Two identical cheeks hold the foot of a trolley's cable boom between them; design one cheek (1,200 a year). Measure from the boom's pivot, an M8 bolt. The cheek stands for good on a welded frame's 22 mm square steel side rail, whose top lies 21.5 mm below the pivot and whose outer face lies 5 mm outboard of it. The boom, 30 mm square, swings outboard and is locked at 40, 70 or 95 degrees above level by a 6 mm pin, 21 mm from the pivot on the boom's centreline. Two stop bars, 10 x 3 mm, are welded between the cheeks: one under the boom at 40 degrees, 22 mm along it, and one against its inboard side at 95 degrees, 18 mm along it. At 70 degrees a snagged cable turns the boom inboard with 34 N·m.

The lock pin sets the load: 34 N·m at 21 mm is 1.6 kN, or 0.8 kN for each cheek. A flat profile with accurate holes suits laser cutting, and 3 mm S235 welds straight to the rail.

Three 6.3 mm holes lie on the 21 mm radius, one for each boom angle. The tightest place is the 2.8 mm web between the 70 and 95 degree holes, which is also the way the pin pushes. Its shear stress is about 810 / (2 x 2.8 x 3) = 48 MPa. The rounded edge at 28 mm radius leaves 3.8 mm outside the holes. The pivot hole is 8.5 mm.

The lower edge sits on the rail's top, and a tab reaches 18 mm down its outer face. Welds on two faces resist the boom's turning better than a single line on top. The outline also extends behind both stop bars, so each can be welded at its ends. Edges are tumbled, since hands work here, and then powder coated.

CAD program (CadQuery, mm):

```python
"""Boom quadrant. A cheek, with a hole for each of the boom's settings"""

import math
import cadquery as cq

TUBE = 22
WHEEL_D = 115
AXLE_Z = WHEEL_D / 2
DECK_Z = AXLE_Z + TUBE / 2  # top of the base tubes
RAIL_X = 179
BOOM = 30
BOOM_X = -185
BOOM_Z = 90
BOOM_ANGLE = 40
BOOM_FOLD = 55
CHEEK_T, CHEEK_L, CHEEK_OUT, CHEEK_DROP = 3, 28, 21, 18
BOOM_STOP_W = 10
BOOM_REST_L = 18
BOOM_STEEP, PIVOT_HOLE, LOCK_R, LOCK_HOLE = 70, 8.3, 21, 6.3  # a pin from the far side, through both cheeks, locks the boom low, steep or folded


def sin(degrees):
    return math.sin(math.radians(degrees))


def cos(degrees):
    return math.cos(math.radians(degrees))


def polar(radius, degrees):
    return radius * cos(degrees), radius * sin(degrees)


LOCK_HOLES = [polar(LOCK_R, 180 - angle) for angle in (BOOM_ANGLE, BOOM_STEEP, BOOM_ANGLE + BOOM_FOLD)]
BOOM_LOW, BOOM_HIGH = (cq.Location((0, 0, 0), (0, 0, 1), 180 - angle) for angle in (BOOM_ANGLE, BOOM_ANGLE + BOOM_FOLD))  # on a cheek, with x along the boom


def plate(points, thickness):
    """A plate with corners at (x, y); a third number rounds that corner."""
    body = cq.Workplane("XY").polyline([p[:2] for p in points]).close().extrude(thickness)
    for x, y, radius in (p for p in points if len(p) > 2):
        body = body.edges(cq.selectors.NearestToPointSelector((x, y, thickness / 2))).fillet(radius)
    return body


def cheek():
    """About the boom's pivot: it sits on the side rail's corner, and covers the boom's foot and both stops."""
    edge, deck, side = -RAIL_X - TUBE / 2 - BOOM_X, DECK_Z - BOOM_Z, BOOM / 2 + CHEEK_T
    heel = (CHEEK_OUT - side * sin(BOOM_ANGLE)) / cos(BOOM_ANGLE)
    corners = [
        (BOOM_LOW, heel, side, 4),
        (BOOM_LOW, CHEEK_L, side, 1),
        (BOOM_LOW, CHEEK_L, -BOOM / 2, 3),
        (BOOM_HIGH, BOOM_REST_L + BOOM_STOP_W / 2 + 1, -side, 1),
        (BOOM_HIGH, 0, -side, 10),
    ]
    points = [(edge, deck), (edge, deck - CHEEK_DROP), (edge - 6, deck - CHEEK_DROP, 2), (-CHEEK_OUT, deck, 8)]
    for boom, along, across, radius in corners:
        x, y, _ = (boom * cq.Location((along, across, 0))).toTuple()[0]
        points.append((x, y, radius))
    points.append((edge + TUBE - 3, deck))
    return plate(points, CHEEK_T)


# the round rim, where it stands proud of the cheek's top edge
wedge = plate([(0, 0), polar(2 * CHEEK_L, BOOM_ANGLE + 15), (0, 2 * CHEEK_L), polar(2 * CHEEK_L, 180 - BOOM_STEEP)], CHEEK_T)
rim = cq.Workplane("XY").circle(CHEEK_L).extrude(CHEEK_T).intersect(wedge)

pivot_hole = cq.Workplane("XY").circle(PIVOT_HOLE / 2 + 0.1).extrude(CHEEK_T)
lock_holes = cq.Workplane("XY").pushPoints(LOCK_HOLES).circle(LOCK_HOLE / 2).extrude(CHEEK_T)

result = cheek().union(rim).cut(pivot_hole).cut(lock_holes)
```
